Pupils must be able to take a toy-sized robot's wheels off and put them back without tools, and this piece keeps each wheel on its axle. Measured inward from the axle's end, the 3 mm steel axle has a 0.3 mm chamfer and a groove 1 mm wide and 2.7 mm in diameter centred at 1.8 mm, while the turning wheel surrounds it with a 4.8 mm recess whose floor is at 3.75 mm and whose mouth is 1.25 or 1.6 mm beyond the axle's end. When the robot skids round, the wheel may push outward with about 4 N; 16,000 are needed a year.

It has to snap over a 3 mm axle again and again, so it must stretch without cracking. Moulded LDPE does that. A bead inside, 2.78 mm in diameter, passes over the axle with about 8 % of stretch and then sits in the groove. The same softness lets the bead strip off its core, so the mould needs no slides.

The bore is 2.92 mm and grips the axle lightly on both sides of the groove. Outside it is 4.5 mm, which the axle stretches to about 4.55 mm, so about 0.12 mm is left all round in the wheel's recess. At 4.6 mm only about 0.07 mm would be left, and the wheel, whose 3.15 mm bore lets it sit 0.075 mm off centre, could rub on the cap. At 4.5 mm about 0.05 mm stays clear even then. With that, and with a mouth that stops 0.2 mm short of the recess floor, the wheel turns freely, yet pulling the wheel outward pushes the cap off.

The closed end stands at least 0.5 mm proud of the wheel. A 2.2 mm dimple in it leaves a 1 mm floor, so the end isn't a thick plug. The holding force is to be tested.

The model, in build123d:

```python
"""Wheel cap. z runs outward along the axle, whose end lies at z = 5.25 (SHAFT_END)."""

from build123d import *

LEAD_IN = 0.3
TRACK_Y = 45.75
SHAFT_SPAN = 102
CAP_D, CAP_IN, CAP_OUT, CAP_BORE, CAP_DIMPLE = 4.5, 1.7, 7.35, 2.92, 2.2
SHAFT_END = SHAFT_SPAN / 2 - TRACK_Y
CAP_FLOOR = SHAFT_END + 1
GROOVE_W = 1
GROOVE_AT = 1.8
BEAD_D = 2.78


def section(points):
    """A turned or moulded section of (radius, z) points, ready to revolve."""
    with BuildSketch(Plane.XZ) as sketch:
        with BuildLine():
            Polyline(*points, close=True)
        make_face()
    return sketch.sketch


r, bore, middle = CAP_D / 2, CAP_BORE / 2, SHAFT_END - GROOVE_AT
bead = [(bore, middle + GROOVE_W / 2), (BEAD_D / 2, middle + 0.3), (BEAD_D / 2, middle - 0.1), (bore, middle - GROOVE_W / 2)]
with BuildPart() as cap:
    revolve(section([(0, SHAFT_END), (bore, SHAFT_END), *bead, (bore, CAP_IN + 0.2), (bore + 0.2, CAP_IN), (r, CAP_IN), (r - 0.1, CAP_OUT),
                     (CAP_DIMPLE / 2, CAP_OUT), (CAP_DIMPLE / 2 - 0.1, CAP_FLOOR), (0, CAP_FLOOR)]), Axis.Z)
    fillet(cap.faces().sort_by(Axis.Z)[-1].edges(), LEAD_IN)

result = cap.part
```
